Two upright gussets brace a robot's beam against its carriage plate. Each has a sloping lower edge in compression, which this part stiffens.
- Datum: the corner where the sloping edge meets the carriage plate, in the gusset's middle plane.
- The gusset is 10 mm thick. Its edge rises at 18° over a length of 631 mm.
- Compression along the edge: up to 10.5 kN.
- A trolley passes close to the gusset's inner face, so nothing may stand out there. Outward, the beam's 2 mm cover has its outer face 55 mm from the middle plane.
- Two level screws in the carriage plate, 30 mm outward and 35 and 95 mm above the corner, must be reached along the beam by a straight driver of 12 mm.
- 120 a year, for left and right.

A flat strip across the gusset's edge keeps it from buckling sideways. It can only stand outward, so it starts flush with the gusset's inner face and ends 50 mm beyond the middle plane, 3 mm short of the cover's inner face. That makes 55 mm of width. It is 10 mm thick, like the gusset, and 620 mm long.

The strip would block the driver, so it needs two slots. At 18° a 12 mm driver needs 12 / sin 18° + 10 / tan 18° = 70 mm of length; the slots are 80 x 14 mm. They lie 129 and 324 mm along the strip. Beside them 41 x 10 mm of steel remains, at 26 MPa.

Slots of just 70 mm would be too short: their middles sit 0.8 mm too far up the strip, so a 12 mm driver would foul their rims by about 0.1 mm, and nothing would be left for errors in welding. At 80 mm they leave over 1 mm above and below the driver, and the same steel beside it.

It is laser-cut from S235 with both rims broken by 0.3 mm. Turned over, the same piece fits the other side.

CAD program (CadQuery, mm):

```python
"""Gusset lip, drawn flat: x runs along the gusset's sloping edge, from 0 at the carriage plate to -620 up the slope.
z = 0 is the middle of the strip's thickness, 5 mm below that edge."""

from math import radians, sin
import cadquery as cq


def about(size, middle=0):
    return middle - size / 2, middle + size / 2


EDGE_BREAK = 0.3  # on cut edges that a hand meets
LIFT_GUIDE_HOLES = 60  # HGH45CA
BLOCK_ROWS = (-80, 365)
GIRDER_Z = 56
GUSSET_T = 10
GUSSET_H = 201
GUSSET_SLOPE = 18
GUSSET_LIP = (620, 55, GUSSET_T)  # along the sloping edge; it stands outward, as the trolley runs between the gussets
DRIVER_WAY = (80, 14)  # slots in the lip, in line with the lower blocks' outer screws

length, width, thickness = GUSSET_LIP
heights = [z - GIRDER_Z + GUSSET_H + thickness / 2 for z in about(LIFT_GUIDE_HOLES, BLOCK_ROWS[0])]

slots = (
    cq.Workplane("XY")
    .pushPoints([(-h / sin(radians(GUSSET_SLOPE)), LIFT_GUIDE_HOLES / 2) for h in heights])
    .slot2D(*DRIVER_WAY)
    .extrude(thickness, both=True)
)

# y = 0 is the middle of its gusset; turned over, it fits the other side
lip = (
    cq.Workplane("XY", origin=(-length, -GUSSET_T / 2, 0))
    .box(length, width, thickness, centered=(False, False, True))
    .edges("|Z")
    .fillet(2)
    .cut(slots)
    .faces("|Z")
    .edges()
    .chamfer(EDGE_BREAK)
)

result = lip
```
